Scissor linkages steady the lifting decks of our robot. Between two stages, four bars form a flat frame that ties the scissors together. This is the bar along the frame's side: 16 per robot, 192 a year.

Datum: the fixed pivot on the bar's inner face, with x toward the sliding pivot. A pin pressed into the bar at x = 0 has an 8 mm end. The sliding pin is bronze, 9.95 mm thick, and enters 4.5 mm deep. It travels from x = 345 to 377 mm.

Front and rear bars, 10 mm thick, butt against the inner face with their middles at x = 412 and −44 mm. Each has two M4 threads in its end, 8 mm above and below the middle. A folded 1.5 mm cap with a 1.5 mm inner bend wraps each corner, and is also screwed to the bar 35 mm further in.

Stages close to 45 mm apart, so height is scarce. Allow 600 N at either pin.

At 192 a year this should be stock with little done to it. A 28 × 10 mm flat of 6061 is sawn to 463 mm. Pin hole and groove are then cut in one set-up, because their line decides whether the scissor runs freely.

With 28 mm of height, 17 mm stays open between closed frames. A finger needs 25 mm (ISO 13854), so closing frames can crush one. No bar that holds the corner screws is low enough to cure that: the lifts may move only while the robot's safety scanners see nobody within reach.

The sliding pin runs in a groove 10.05 mm wide and 5 mm deep. The outer face stays closed there. But a plain round pin meets the groove's flat side only along a line 4.5 mm long. There 600 N peaks at about 640 MPa, and 6061-T6 begins to yield at about 460, so such a pin dents the groove. The pin's designer is therefore asked to turn the 4.5 mm that enter down to 6 mm, and to fit a bronze slide block on them, 9.95 mm wide, 4.5 mm thick and 14 mm long with round ends. The block's 4 mm flats bring the pressure down to 33 MPa, and it fits this groove with over 0.5 mm to spare at each end of the travel. The pin is still drawn plain: no frame may be assembled before it has its block. The groove's centres run from 342 to 380 mm, nearly 3 mm past the travel at each end.

Each end stops 1.5 mm short of the frame's corner, to clear the cap's bend. That leaves only 1.25 mm of metal outside the corner screws' holes, which the cap covers. Two M4 threads near each end take the cap's own screws; at the groove they pass above and below it.

The model, in CadQuery:

```python
"""Side bar."""

import cadquery as cq

CLEARANCE = {2.5: 2.9, 3: 3.4, 4: 4.5, 5: 5.5, 6: 6.6, 8: 9}


def grid(us, vs):
    return [(u, v) for u in us for v in vs]


SKIN = 1.5
DECK_X = (-535, -65)
PIN_D = 10
PIN_TIP = 8
PIN_PLAY = 0.05
FIXED_X = -116
BAR_HIGH = 28
BAR_THICK = 10
BAR_INSET = 2
BAR_FRONT = DECK_X[0] + BAR_INSET + BAR_THICK
BAR_REAR = DECK_X[1] - BAR_INSET - BAR_THICK
GROOVE = (342, 380)  # has room for the block, 14 long, that the sliding pin still needs
GROOVE_DEEP = 5
BOLT_D = 4
BAR_END = FIXED_X - BAR_FRONT + BAR_THICK
BAR_START = FIXED_X - BAR_REAR - BAR_THICK
CAP_SCREW_INSET = 40
CORNER_BOLTS = grid((BAR_START + BAR_THICK / 2, BAR_END - BAR_THICK / 2), (-8, 8))
CAP_SCREWS = grid((BAR_START + CAP_SCREW_INSET, BAR_END - CAP_SCREW_INSET), (-8, 8))

GROOVE_WIDE = PIN_D + PIN_PLAY

result = (
    cq.Workplane("XY")
    .box(BAR_END - BAR_START - 2 * SKIN, BAR_HIGH, BAR_THICK, centered=(True, True, False))
    .translate(((BAR_START + BAR_END) / 2, 0, 0))
    # pivots
    .copyWorkplane(cq.Workplane("XY"))
    .circle(PIN_TIP / 2)
    .cutBlind(BAR_THICK)
    .copyWorkplane(cq.Workplane("XY"))
    .center((GROOVE[0] + GROOVE[1]) / 2, 0)
    .slot2D(GROOVE[1] - GROOVE[0] + GROOVE_WIDE, GROOVE_WIDE)
    .cutBlind(GROOVE_DEEP)
    # screw holes at both ends
    .copyWorkplane(cq.Workplane("XY"))
    .pushPoints(CORNER_BOLTS)
    .circle(CLEARANCE[BOLT_D] / 2)
    .cutBlind(BAR_THICK)
    .copyWorkplane(cq.Workplane("XY"))
    .pushPoints(CAP_SCREWS)
    .circle(BOLT_D / 2)
    .cutBlind(BAR_THICK)
)
```
